A vacuum pump of 38 kg needs a base that holds it above a machine frame, indoors at 5 to 40 °C; 1,500 are needed a year. Measured from the centre of the base at frame level, with x across the pump and y along its shaft, the frame's M8 bolts stand at x ±130 and y ±120 mm, and the pump's iron foot, 210 mm wide and 132 mm long, rests centrally at a height of 40 mm, held by four M8 screws driven from above at x ±88 and y ±52.5 mm. An earth lead's ring lug is screwed down from above with an M4 screw at x −85, y 105 mm, and the base has room for 360 mm across and 410 mm along.

The frame bolts lie outside the pump's foot, so the base has to raise the foot and carry its weight outwards. A hat section in 3 mm DC01 sheet does both, and laser cutting and folding need no press tool for 1,500 a year.

- **Deck:** it is 226 mm wide, which puts the side walls 8 mm outside the foot. Each wall takes 38 × 9.81 ÷ 2 = 186 N almost directly.
- **Flanges:** they reach 31 mm out from the walls, so the frame bolts stay open from above.
- **Ends:** these are folded down too and stop 0.5 mm above the frame, so the pump rests on its flanges alone. Corner reliefs keep the side and end bends apart.
- **Holes:** 10.5 and 6 mm holes take M8 and M4 weld nuts under the deck, so the screws need no spanner below. The anchor holes are plain 10 mm ones without nuts, for M8 bolts with washers, and leave a bolt 2 mm of play. Across four bends the 260 mm pitch can be out by 0.5 mm, so 1.5 mm is left for errors in the frame. M10 weld nuts, whose threads are 8.4 mm inside, would leave only 0.4 mm of play, too little for the bends alone.

Powder coating follows the welding, which needs bare steel. The earth lug needs it too: on a deck coated all over it would sit on insulating powder, and the base might not be earthed. So a 12 mm spot round the 6 mm hole on top of the deck, and the threads of the nuts, are masked before coating. A smear of grease over the screwed-down lug keeps the rest of the spot from rusting.

The part in CadQuery (millimetres):

```python
"""Base."""

import cadquery as cq

FOOT_PITCH = (176, 105)
BASE_L, BASE_W, DECK_W, BASE_H, BASE_T, BASE_BEND, ANCHOR_PITCH = 310, 288, 226, 40, 3, 3, (260, 240)
BASE_CORNER = 8
BASE_SLIT = 0.5
ANCHOR_D, DECK_HOLE_D, EARTH_HOLE_D = 10, 10.5, 6  # plain for M8 bolts; DIN 929 weld nuts M8 and M4
EARTH_AT = (-85, 105)

outer, half, end = BASE_BEND + BASE_T, DECK_W / 2, BASE_L / 2


def bends(*heights):
    """Picks the long edges of the side walls' bends at the given heights."""
    return lambda e: abs(e.Center().x) < half + 1 and any(abs(e.Center().z - z) < 0.1 for z in heights)


# deck, sides and flanges
section = [
    (-BASE_W / 2, 0),
    (BASE_T - half, 0),
    (BASE_T - half, BASE_H - BASE_T),
    (half - BASE_T, BASE_H - BASE_T),
    (half - BASE_T, 0),
    (BASE_W / 2, 0),
    (BASE_W / 2, BASE_T),
    (half, BASE_T),
    (half, BASE_H),
    (-half, BASE_H),
    (-half, BASE_T),
    (-BASE_W / 2, BASE_T),
]
body = cq.Workplane("XZ").polyline(section).close().extrude(end - BASE_T - BASE_SLIT, both=True)
body = body.edges("|Y").filter(bends(0, BASE_H)).fillet(outer)
body = body.edges("|Y").filter(bends(BASE_T, BASE_H - BASE_T)).fillet(BASE_BEND)
body = body.edges("|Z").filter(lambda e: abs(e.Center().x) > half + outer).fillet(BASE_CORNER)

# corner reliefs
reliefs = (
    cq.Workplane("XY", origin=(0, 0, BASE_H))
    .pushPoints([(0, end), (0, -end)])
    .box(BASE_W, 2 * outer + 1, 2 * outer + 1)
)
body = body.cut(reliefs)

# deck folded down at both ends
fold_w = 2 * (half - outer - 0.5)
low = cq.Workplane("XY", origin=(0, 0, BASE_SLIT))
inside = (
    low.box(fold_w, BASE_L - 2 * BASE_T, BASE_H - BASE_T - BASE_SLIT, centered=(True, True, False))
    .edges("|X and >Z")
    .fillet(BASE_BEND)
)
fold = (
    low.box(fold_w, BASE_L, BASE_H - BASE_SLIT, centered=(True, True, False))
    .edges("|X and >Z")
    .fillet(outer)
    .cut(inside)
)
end_walls = (
    low.pushPoints([(0, end - BASE_T / 2), (0, BASE_T / 2 - end)])
    .rect(DECK_W, BASE_T)
    .extrude(BASE_H - outer - 0.5 - BASE_SLIT)
)
body = body.union(fold).union(end_walls)

# the anchor holes are plain: M10 weld nuts would leave M8 bolts too little play
anchor_holes = cq.Workplane("XY").rarray(*ANCHOR_PITCH, 2, 2).circle(ANCHOR_D / 2).extrude(BASE_T)
deck_holes = cq.Workplane("XY").rarray(*FOOT_PITCH, 2, 2).circle(DECK_HOLE_D / 2).extrude(BASE_H)
# a 12 mm spot round the earth hole, on top of the deck, is masked before coating
earth_hole = cq.Workplane("XY").center(*EARTH_AT).circle(EARTH_HOLE_D / 2).extrude(BASE_H)

result = body.cut(anchor_holes).cut(deck_holes).cut(earth_hole)
```
